Under a 760 g six-rotor drone, this plate clamps six arm roots, up to 18.6 mm wide, against a matching plate above; 1,000 are needed a year. With x aft and y sideways from a point on the centre line, M3 screws come up from below at (−90.14, 19.54) and (−94.05, 28.75) for the front arm, (−36.16, 18.49) and (−32.34, 31.64) for the side arm, and (16.49, 9.62), (29.41, 10.69) and (23.00, 20.83) for the rear arm, all mirrored in y, while the flight controller's M3 screws stand on a 30.5 mm square about (−15.2, 0). The arms head outward at 113°, 73.8° and 32.3° from +x; a knock puts 1.2 N m into a root, and no arm may turn more than 2.5° if the clamp slips on screws as thin as 2.874 mm.

The plate has to back each arm root and fix its heading, so it stops at the front arms. It is routed from 1.5 mm phenolic laminate, holes first and outline last, with no tooling.

Each front and side root lies on a lobe 19 mm wide, slightly more than the arm. At every root the plate runs 4.5 to 5 mm past the outer screws, so their heads bear fully.

The arm holes are 3.05 mm. The front pair is 10 mm apart, and with equal holes in the arm and the thinnest screw the arm can turn 2 × 0.176 / 10 = 0.035 rad, or 2°. Clearance holes of 3.2 mm in both would allow 3.7°. Fitted holes drilled 0.02 mm out of place in plate and arm add 4 × 0.02 / 10 = 0.008 rad to the 0.035, which makes 2.5° in all. That only just meets the limit, so 3.05 mm is the most that an arm hole may measure. Each has a 0.3 mm lead-in underneath, where the screws enter. The controller's holes set no heading and are 3.2 mm.

Windows between the roots save mass and leave a 6 mm spine along parts of the centre line.

The model, in CadQuery:

```python
"""Bottom plate."""

import math
import cadquery as cq

PLATE_T = 1.5
M3_CLEAR = 3.2
ROOT_HOLE = 3.05  # fitted to M3, and drilled within 0.02 of place: the bolts set each arm's heading
LEAD_IN = 0.3  # chamfer under each fitted hole
MOTOR = {"front": (-122.3, 95.3), "side": (1.7, 148.8), "rear": (112, 70)}
HEADING = {"front": 113, "side": 73.8, "rear": 32.3}
BOLTS = {"front": [(-82.3, 0)], "side": [(-135.7, 0), (-122, 0)], "rear": [(-113, 0), (-101.5, -6)]}
POST_SEAT = {"front": (-72.3, 0), "rear": (-101.5, 6)}  # these arm screws also hold posts that stand on the plate above
LOBE_U = {"front": -67.3, "side": -117.5, "rear": -97}  # where the arm leaves the plates
BODY_HALF = 27.5
LOBE_HALF = 9.5
WAIST_X = (-79.5, -51, -15)  # where the lobes leave the body's sides
TAIL_X, TAIL_R = 31.5, 12
STACK_X = -15.2
STACK_SQUARE = 30.5  # flight controller, M3 on 30.5 x 30.5
BOTTOM_FRONT_X, BOTTOM_FRONT_R = -97.3, 60
SPINE_HALF, BOTTOM_WINDOW_Y = 3, 17  # outer edges of the bottom plate's windows
BOTTOM_WINDOWS = [
    [(-75, SPINE_HALF, 2), (-47.3, SPINE_HALF, 2.5), (-47.3, BOTTOM_WINDOW_Y, 2.5), (-85, BOTTOM_WINDOW_Y, 2)],
    [(-19.7, SPINE_HALF, 3), (-4, SPINE_HALF, 3), (-4, BOTTOM_WINDOW_Y, 3), (-19.7, BOTTOM_WINDOW_Y, 3)],
]
BOTTOM_WEDGES = [[(-83, 0, 2), (-93, 13, 1.5)], [(1.5, 0, 3), (10.8, 14, 1.5)]]
BOTTOM_BORE = (-35.5, 14)  # x, diameter


def rounded(corners):
    """A polygon of (x, y, radius) corners, as thick as the plate."""
    body = cq.Workplane("XY").polyline([c[:2] for c in corners]).close().extrude(PLATE_T)
    for x, y, r in corners:
        body = body.edges(cq.selectors.NearestToPointSelector((x, y, PLATE_T / 2))).fillet(r)
    return body


def symmetric(half):
    """A polygon from the corners of its half above the x axis."""
    return rounded(half + [(x, -y, r) for x, y, r in reversed(half) if y])


def pair(corners):
    """A polygon and its mirror image about the x axis."""
    return [rounded([(x, side * y, r) for x, y, r in corners]) for side in (1, -1)]


def both_sides(points):
    return [(x, side * y) for x, y in points for side in (1, -1)]


def on_arm(arm, u, v):
    """Where a point of a right arm lies in the frame."""
    place = cq.Location((*MOTOR[arm], 0), (0, 0, 1), HEADING[arm])
    return (place * cq.Location((u, v, 0))).toTuple()[0][:2]


BOLT_XY = both_sides([on_arm(arm, *at) for arm in BOLTS for at in BOLTS[arm]])
ROOT_POST_XY = both_sides([on_arm(arm, *at) for arm, at in POST_SEAT.items()])


def lobes():
    """The edge that both lower plates share, from the front arm's lobe to the tail."""
    rear_x, rear_y = on_arm("rear", LOBE_U["rear"], 0)
    return [
        (*on_arm("front", LOBE_U["front"], LOBE_HALF), 1),
        (*on_arm("front", LOBE_U["front"], -LOBE_HALF), 1),
        (WAIST_X[0], BODY_HALF, 2),
        (WAIST_X[1], BODY_HALF, 2),
        (*on_arm("side", LOBE_U["side"], LOBE_HALF), 1),
        (*on_arm("side", LOBE_U["side"], -LOBE_HALF), 1),
        (WAIST_X[2], BODY_HALF, 2),
        (rear_x - (BODY_HALF - rear_y) * math.tan(math.radians(HEADING["rear"])), BODY_HALF, 1.5),
        (*on_arm("rear", LOBE_U["rear"], -LOBE_HALF), 1.5),
        (TAIL_X, 0, TAIL_R),
    ]


part = symmetric([(BOTTOM_FRONT_X, 0, BOTTOM_FRONT_R), *lobes()])
for corners in BOTTOM_WINDOWS:
    for window in pair(corners):
        part = part.cut(window)
for half in BOTTOM_WEDGES:
    part = part.cut(symmetric(half))

result = (
    part.faces(">Z")
    .workplane(origin=(BOTTOM_BORE[0], 0, 0))
    .hole(BOTTOM_BORE[1])
    # from below; the points are symmetric about the x axis
    .faces("<Z")
    .workplane(origin=(0, 0, 0))
    .pushPoints(BOLT_XY + ROOT_POST_XY)
    .cskHole(ROOT_HOLE, ROOT_HOLE + 2 * LEAD_IN, 90)
    # for the controller's screws
    .faces(">Z")
    .workplane(origin=(STACK_X, 0, 0))
    .rarray(STACK_SQUARE, STACK_SQUARE, 2, 2)
    .hole(M3_CLEAR)
)
```
